Design the pinion on the servo motor that rolls a robot's wrist. Distances count from the motor's flange along its shaft. The shaft is 24 mm thick with an 8 mm key, has a shoulder at 7, and ends at 50 with an M8 thread. The pinion drives a wheel of module 2.5 with 68 teeth, which lies from 110 to 130 on an axis 125 away. On that same axis two more wheels with the same teeth turn, 175 over their tips, at 40 to 60 and at 73 to 93. With all three wheels in place, the motor goes in with its pinion through an opening of 107, and the housing ends at 140. Torque is 12 Nm, 30 at peak, at up to 4,500 rpm in semi-fluid grease. Thirty are needed a year.

A centre distance of 125 with 68 teeth of module 2.5 leaves 32 teeth for the pinion, 85 over the tips. That passes the 107 opening. It couldn't run the whole length at 85, because the other wheels come within 37.5 of its axis. So a neck of 43 reaches past them, and the teeth run only from 109 to 131, 1 mm beyond the wheel on each side. On the way in they overlap the other two wheels by 5 and slide through their gaps, so those wheels must be free to turn until the teeth line up.

The shaft ends far short of the teeth. The bore is 24 with a keyway up to 51 and opens to 34 beyond. A washer and an M8 screw go down this hole and draw the pinion against the shoulder. The ledge at 51 stands 1 past the shaft's end, so the washer presses on the pinion.

At peak the teeth push with about 800 N, 69 beyond that ledge. The hollow neck sees 55,000 / 4,750 = 12 MPa. 16MnCr5 is turned, hobbed, case-hardened and ground, for hard flanks on a tough core.

The part in CadQuery (millimetres):

```python
"""J4 pinion."""

import math
import cadquery as cq


def toothed(sketch, module, count, backlash):
    """Involute wheel of 20 degrees, with a gap on +x."""
    pitch, pressure = module * count / 2, math.radians(20)
    base, root, tip = pitch * math.cos(pressure), pitch - 1.25 * module, pitch + module
    foot = max(base, root + 0.3 * module)
    middle = (foot + tip) / 2

    def half_gap(r):
        roll = math.acos(min(base / r, 1))
        return math.pi / 2 / count + backlash / 2 / pitch + math.tan(roll) - roll - math.tan(pressure) + pressure

    def spot(r, k, side, less=0):
        angle = k * math.tau / count + side * (half_gap(r) - less / r)
        return r * math.cos(angle), r * math.sin(angle)

    sketch = sketch.moveTo(*spot(tip, 0, -1))
    for k in range(count):
        if k:
            sketch = sketch.lineTo(*spot(tip, k, -1))
        sketch = (
            sketch.threePointArc(spot(middle, k, -1), spot(foot, k, -1))
            .lineTo(*spot(root, k, -1, 0.12 * module))
            .lineTo(*spot(root, k, 1, 0.12 * module))
            .lineTo(*spot(foot, k, 1))
            .threePointArc(spot(middle, k, 1), spot(tip, k, 1))
        )
    return sketch.close()


SMALL = {"flange": 130, "pcd": 145, "screw": 8, "pilot": 110, "shaft": 24, "reach": 50, "key": 8, "length": 205, "ear": 12, "plugs": (23, 17)}
SHAFT_SHOULDER = 7


def motor_pinion(size, module, count, start, end, edge=0.5):
    """Keyed on a motor's shaft and drawn against its shoulder, with its teeth from start to end before the flange."""
    d, reach = size["shaft"], size["reach"]
    neck, tip = (d + 19) / 2, module * (count + 2) / 2
    bore, relief = d / 2, (d + 10) / 2
    step = reach + 1

    blank = (
        cq.Workplane("XZ")
        .polyline([
            (neck - edge, SHAFT_SHOULDER),
            (neck, SHAFT_SHOULDER + edge),
            (neck, start),
            (tip - edge, start),
            (tip, start + edge),
            (tip, end - edge),
            (tip - edge, end),
            (relief + edge, end),
            (relief, end - edge),
            (relief, step),
            (bore + edge, step),
            (bore, step - edge),
            (bore, SHAFT_SHOULDER + edge),
            (bore + edge, SHAFT_SHOULDER),
        ])
        .close()
        .revolve(360, (0, 0, 0), (0, 1, 0))
    )

    keyway = (
        cq.Workplane("XY", origin=(0, 0, SHAFT_SHOULDER))
        .box(bore + 3.3, size["key"], end - SHAFT_SHOULDER, centered=(False, True, False))  # DIN 6885
    )

    gaps = cq.Workplane("XY", origin=(0, 0, start)).circle(module * (count + 6) / 2)
    gaps = toothed(gaps, module, count, backlash=0.1).extrude(end - start)

    return blank.cut(keyway).cut(gaps)


REAR_X = -130
CASE_DEPTH = 140
WRIST_MODULE, FIRST_TEETH, FIRST_W = 2.5, (32, 68), 20  # all made gears have their flanks ground to ISO 1328 grade 5
FIRST_X = (-140, -177, -210)  # front faces of the wheels

front = FIRST_X[0] - REAR_X + CASE_DEPTH

result = motor_pinion(SMALL, WRIST_MODULE, FIRST_TEETH[0], front - FIRST_W - 1, front + 1)
```
